Each end of a turning jig frame rests on a steel angle bracket. This is the bracket's horizontal leg.

Datum: the front and middle of the 250 mm wide upright plate.

1. The frame's end tube covers the space from 8 to 108 mm in front of the datum. The opening beyond it belongs to the work.
2. A flat seat under that tube, 250 × 70 mm, is centred 58 mm out. On that line it has M12 threads at 35 and 70 mm to each side, and a 10 mm dowel hole in the middle.
3. Two ribs, 12 mm thick, 38 mm high and 75 mm long, support the part from below, 96 mm to each side.
4. The frame's end weighs 5.6 kN on the seat line. The driven end adds up to 2.2 kN m of tipping and, in a hard stop, 3.5 kN m of twist.

The frame must return to the same place after removal. 300 are needed a year.

The shelf is a 250 × 108 × 15 mm plate of S235, laser-cut. It is as wide as the upright, for a full-length weld, and ends flush with the frame's tube, so it takes nothing from the opening.

Weight is no problem: 5.6 kN × 58 mm bends the bare plate to 35 N/mm². Tipping would add 2.2 × 10⁶ / (250 × 15² / 6) = 235 N/mm² and bring it to 269, past its yield of 235, and a hard stop would twist it at 3.5 × 10⁶ / (250 × 15² / 3) = 187 N/mm², also too much. The ribs help with both: 192 mm apart, they turn the twist into 18 kN up on one and down on the other.

The top is faced, because it sets the frame's height. Four 13.5 mm holes let the M12 screws find their threads from below, and their washers clear the ribs by 8 mm. Position comes from one 10 mm dowel hole, reamed 10 mm deep and blind, so the dowel rests on its floor. The two free corners are rounded 5 mm.

CAD program (FreeCAD, mm):

```python
"""Bracket shelf."""

import FreeCAD as App
import Part
from FreeCAD import Vector

CLEAR = {3: 3.4, 4: 4.5, 5: 5.5, 6: 6.6, 8: 9, 10: 11, 12: 13.5}
DOWEL_D = 10
DOWEL_DEPTH = 10
FRAME_TUBE = 100
MOUNT_Y = (-70, -35, 35, 70)
FRAME_GAP = 8
UPRIGHT_W = 250
SHELF_T, SHELF_R = 15, 5
SHELF_L = FRAME_GAP + FRAME_TUBE
SHELF_BOLTS = [(x, FRAME_GAP + FRAME_TUBE / 2) for x in MOUNT_Y]
SHELF_DOWEL = (0, FRAME_GAP + FRAME_TUBE / 2)

shelf = Part.makeBox(UPRIGHT_W, SHELF_L, SHELF_T, Vector(-UPRIGHT_W / 2, 0, 0))
corners = [
    e for e in shelf.Edges
    if abs(e.CenterOfMass.y - SHELF_L) < 1e-3
    and abs(abs(e.CenterOfMass.x) - UPRIGHT_W / 2) < 1e-3
]
shelf = shelf.makeFillet(SHELF_R, corners)

holes = [
    Part.makeCylinder(CLEAR[12] / 2, SHELF_T + 2, Vector(x, y, -1))
    for x, y in SHELF_BOLTS
]
holes.append(
    Part.makeCylinder(DOWEL_D / 2, DOWEL_DEPTH + 1, Vector(*SHELF_DOWEL, SHELF_T - DOWEL_DEPTH))
)
shelf = shelf.cut(holes)

result = shelf
Part.show(result)
```
